This gear drives a fishing reel's pinion and houses the slipping drag. Heights are from its underside, which rests on an 18 mm thrust washer.

- Shaft: 7.96 mm; the gear turns on it when the drag slips.
- Pinion: 11 teeth, module 0.6, 20 degrees, profile shift +0.35, axis 23.7 mm away, teeth from 1.3 to 7.9 mm. It slides up 2.4 mm and must stay in mesh.
- Drag pack: 29.6 mm across, 5.9 mm tall, standing on the gear at 2.6 mm. One washer, at 5.2 to 6.2 mm, must turn with the gear; its two ears are 5.9 mm wide and reach 17 mm radius.
- Below, a pawl's finger works between 9.7 and 12 mm radius, its top at 0.1 mm. The gear must keep it from rising past 0.5 mm.
- Housing: 21.2 mm radius.
- Loads: 6.7 N m; 1,200 N clamping.
- Low mass; salt water; 3,000 a year.

The centre distance gives the teeth: 2 × 23.7 / 0.6 - 11 = 68. A shift of -0.35 balances the pinion's. I turn and hob the gear from C360 brass, which cuts cleanly and runs well against a hard pinion. The tooth load is 6.7 N m / 20.4 mm = 330 N on a 6.6 mm face.

The drag pack sits in a 30 mm bore. Two slots, 6.2 mm wide and reaching 17.3 mm radius, take the ears. They start 0.8 mm below the eared washer, so it can settle as the pack wears.

Four bays in the wall save weight. The lands between them still centre the washers, and 1.6 mm of rim remains under the tooth roots.

Underneath, a 24 mm step at 0.4 mm height keeps the pawl's finger down and thickens the floor to 2.2 mm where the clamping force crosses it. An 18 mm hub stands on the thrust washer, with an 8 mm bore on the shaft.

The part in CadQuery (millimetres):

```python
"""Main gear. Z counts from the middle of the reel's spool, so the underside, the brief's zero, lies at GEAR_Z = 24.9."""

import math
import cadquery as cq


def polar(r, angle, about=(0, 0)):
    return about[0] + r * math.cos(math.radians(angle)), about[1] + r * math.sin(math.radians(angle))


GEAR_MODULE = 0.6
GEAR_TEETH = 68
GEAR_SHIFT = 0.35
BACKLASH = 0.05
TEETH_Z = (26.2, 32.8)
RATCHET_Z = 23.2
RATCHET_T = 1.2
RATCHET_R = 12
BASE_T = 0.5
CARBON_T = 0.8
STEEL_T = 1
DRAG_D = 29.6
EAR_R = 17
BAY_R = 17.8
GEAR_Z = RATCHET_Z + RATCHET_T + BASE_T
DRAG_Z = GEAR_Z + 2.6
DRAG_STEP = CARBON_T + STEEL_T


def disc(d, z0, z1):
    return cq.Workplane("XY", origin=(0, 0, z0)).circle(d / 2).extrude(z1 - z0)


def teeth(count, shift, backlash, module, z0, z1):
    """Involute teeth of 20 degrees, the first on X."""
    pitch, pressure = module * count / 2, math.radians(20)
    base, tip, root = pitch * math.cos(pressure), pitch + module * (1 + shift), pitch - module * (1.25 - shift)

    def half(r):
        roll = math.acos(min(base / r, 1))
        thick = (math.pi / 2 + 2 * shift * math.tan(pressure) - backlash / module) / count
        return math.degrees(thick + math.tan(pressure) - pressure - math.tan(roll) + roll)

    foot = root + 0.2
    middle = (max(base, foot) + tip) / 2
    profile = cq.Workplane("XY", origin=(0, 0, z0)).moveTo(*polar(foot, -half(foot)))
    for k in range(count):
        a = 360 * k / count
        profile = (
            profile
            .threePointArc(polar(middle, a - half(middle)), polar(tip, a - half(tip)))
            .threePointArc(polar(tip, a), polar(tip, a + half(tip)))
            .threePointArc(polar(middle, a + half(middle)), polar(foot, a + half(foot)))
            .threePointArc(polar(root, a + 180 / count), polar(foot, a + 360 / count - half(foot)))
        )
    return profile.close().extrude(z1 - z0)


def arc_slot(r, start, sweep, width, z0, z1):
    end, inner, outer = start + sweep, r - width / 2, r + width / 2
    return (
        cq.Workplane("XY", origin=(0, 0, z0))
        .moveTo(*polar(outer, start))
        .threePointArc(polar(outer, start + sweep / 2), polar(outer, end))
        .threePointArc(polar(width / 2, end + 90, polar(r, end)), polar(inner, end))
        .threePointArc(polar(inner, start + sweep / 2), polar(inner, start))
        .threePointArc(polar(width / 2, start - 90, polar(r, start)), polar(outer, start))
        .close()
        .extrude(z1 - z0)
    )


ears = (
    cq.Workplane("XY", origin=(0, 0, DRAG_Z + DRAG_STEP))
    .rect(2 * (EAR_R + 0.3), 2 * 3.1)
    .extrude(TEETH_Z[1] - DRAG_Z - DRAG_STEP)
    .edges("|Z")
    .fillet(1.1)
)

result = (
    teeth(GEAR_TEETH, -GEAR_SHIFT, BACKLASH, GEAR_MODULE, *TEETH_Z)
    .union(disc(2 * RATCHET_R, GEAR_Z + 0.4, TEETH_Z[0]))  # keeps the kick pawl's finger down
    .union(disc(18, GEAR_Z, TEETH_Z[0]))
    .cut(disc(8, GEAR_Z, DRAG_Z))
    .cut(disc(DRAG_D + 0.4, DRAG_Z, TEETH_Z[1]))
    .cut(ears)
)
for start in (30, 104, 210, 284):  # bays save weight; the lands between them centre the washers
    result = result.cut(arc_slot(BAY_R - 2.5, start, 46, 5, DRAG_Z, TEETH_Z[1]))
```
